Two springs, one at each hinge, help to lift the lid of a benchtop centrifuge. That makes 6,000 a year.

Datum: the hinge axis at the knuckle's middle; x along it, y forward, z up.

- The spring sits round a 5 mm pin, in a room 9.6 mm across and 22.6 mm long that is open down to z −18.
- One end is held in that room. The other leaves forward through a slit 2.6 mm wide at x −8.5, above the pin. A rib in the lid bears on it 24 mm ahead of the axis.
- The shut lid's weight makes about 0.66 N m, shared by the two hinges. When unlocked it should rise a little by itself.
- The lid opens 105° and should then be almost free of the springs.
- The room is dry, but the machine is wiped down daily.

Each spring must give a little more than 0.33 N m with the lid shut and almost nothing 105° later.

Between pin and room there is space for 1.5 mm wire on a 7.5 mm mean diameter, an index of 5. The coil is 6 mm inside and 9 mm outside, and grows to about 9.2 mm as the lid opens.

With 10.25 coils and some give in the legs, the rate is 206,000 × 1.5⁴ / (64 × 7.5 × 10.9) = 200 N mm per radian. Wound 110° when shut, each spring gives 0.38 N m. The pair exceeds the lid's weight by about 0.1 N m. Wire stress is 32 × 384 / (π × 1.5³) = 1,160 MPa, or 1,360 MPa with the curvature added, about two-thirds of the strength of such wire.

Shutting the lid winds the coil tighter, the right way to load it. The model shows the spring so wound; made to that shape, it would not lift the lid at all. Free of load it must have 9.94 coils on a 7.73 mm mean diameter, with the forward leg turned 110° up and back from where it is drawn. One straight leg hangs 15 mm down; the other reaches 28 mm forward, past the rib. Zinc guards against damp. The spring is wound from wire that is already galvanised, because electroplating a finished spring this hard lets in hydrogen, which can crack it under its standing load.

The model, in CadQuery:

```python
"""Hinge spring, drawn wound by 110 degrees, as it sits with the lid shut; not its free shape."""

import cadquery as cq

SLIT_X = -8.5
WIRE = 1.5
COIL_R = 3.75
COIL_PITCH = 1.6
COILS = 10.25
LID_LEG = 28
BLOCK_LEG = 15
SPRING_START = (SLIT_X + COILS * COIL_PITCH, -COIL_R, -BLOCK_LEG)

coil_plane = cq.Plane(origin=(SPRING_START[0], 0, 0), xDir=(0, -1, 0), normal=(-1, 0, 0))
coil = (
    cq.Wire.makeHelix(COIL_PITCH, COILS * COIL_PITCH, COIL_R)
    .moved(cq.Location(coil_plane))
    .Edges()[0]
)
coil_start, coil_end = coil.startPoint(), coil.endPoint()

up = cq.Vector(0, 0, 1)
block_bend = coil_start - (coil.tangentAt(0) + up) * 0.1
block_tip = block_bend - up * (BLOCK_LEG - 0.2)

out = cq.Vector(0, 1, 0)
lid_heading = coil.tangentAt(1)
lid_bend = coil_end + (lid_heading + out) * 0.1
lid_tip = lid_bend + out * (LID_LEG - 0.2)

path = cq.Wire.assembleEdges(
    [
        cq.Edge.makeLine(block_tip, block_bend),
        cq.Edge.makeTangentArc(block_bend, up, coil_start),
        coil,
        cq.Edge.makeTangentArc(coil_end, lid_heading, lid_bend),
        cq.Edge.makeLine(lid_bend, lid_tip),
    ]
)

spring = (
    cq.Workplane("XY", origin=block_tip.toTuple())
    .circle(WIRE / 2)
    .sweep(path, isFrenet=True, transition="transformed")
)

result = spring
```
